The gas cooler of a vacuum furnace is a horizontal drum closed at both ends by removable covers, and this part is the closing wall of such a cover. It fits into a flange ring with a bore of 920.1 mm, which reaches from the joint's face to 22 behind it, and nothing inside the drum comes past that face. At each cycle it goes from full vacuum, with the atmosphere outside, to nitrogen at up to 1.2 bar gauge, it must stay leak-tight, and 12 furnaces a year with two covers each make 24.

Pressure comes from both sides, so I want a shape that carries it in the skin. A flat disc of 6 mm would bend at 1.24 × 0.12 × 460²/6², about 870 MPa. A dished head of the same thickness does it easily.

The head is 920 outside, with a crown radius of 900, a knuckle of 90 and a total depth of about 203. Under gas, the knuckle sees 0.12 × 894 × 1.57/(2 × 6) = 14 MPa. Under vacuum, the usual rule for a dome, 0.0625 E (t/R)², allows 5.8 bar against the 1 bar present. That leaves room for the thinning and small dents that come with forming.

A straight skirt of 24 goes into the flange ring, as drawn with 0.05 all round. Spinning doesn't hold that: a skirt of 920 can come out a millimetre or more off size, and out of round. So each ring is bored last, to 1 over the diameter that a tape round its finished skirt gives, and the skirt is pressed round as it goes in and is tacked. That leaves about 0.5 all round, which the weld bridges. Its edge sits 6 behind the joint's face, so there is space for a weld on the vacuum side, and 16 mm of skirt lie in the ring.

I have it spun from P355, because 24 a year don't pay for press dies.

CAD program (FreeCAD, mm):

```python
"""Cooler cover. z = 0 is the skirt's edge, 6 behind the joint's face; the dome rises away from the drum."""

import math
import FreeCAD as App
import Part
from FreeCAD import Vector

COOLER_R = 460
COOLER_T = 6
Z = Vector(0, 0, 1)


def sin(degrees):
    return math.sin(math.radians(degrees))


def cos(degrees):
    return math.cos(math.radians(degrees))


def polar(r, degrees):
    return Vector(r * cos(degrees), 0, r * sin(degrees))


def arc(centre, radius, start, end):
    """An edge about centre in the XZ plane, between two angles."""
    points = [centre + polar(radius, a) for a in (start, (start + end) / 2, end)]
    return Part.Arc(*points).toShape()


def dished(r, t, crown, knuckle, skirt):
    """A torispherical head that stands on z = 0, by its outside sizes."""
    lean = math.degrees(math.acos((r - knuckle) / (crown - knuckle)))
    bend, centre = Vector(r - knuckle, 0, skirt), Vector(0, 0, skirt - (crown - knuckle) * sin(lean))
    chords = [bend + polar(knuckle - t, lean * k / 10) for k in range(11)]  # the knuckle's inside, drawn in ten chords; on the real head it is a smooth curve
    wall = Part.makePolygon([Vector(r, 0, skirt), Vector(r, 0, 0), Vector(r - t, 0, 0)] + chords)
    section = Part.Wire(wall.Edges + [
        arc(centre, crown - t, lean, 90),
        Part.LineSegment(centre + Z * (crown - t), centre + Z * crown).toShape(),
        arc(centre, crown, 90, lean),
        arc(bend, knuckle, lean, 0),
    ])
    return Part.Face(section).revolve(Vector(0, 0, 0), Z, 360)


COOLER_HEAD = (COOLER_R, COOLER_T, 900, 90, 24)  # radius, wall, crown, knuckle, skirt

result = dished(*COOLER_HEAD)
Part.show(result)
```
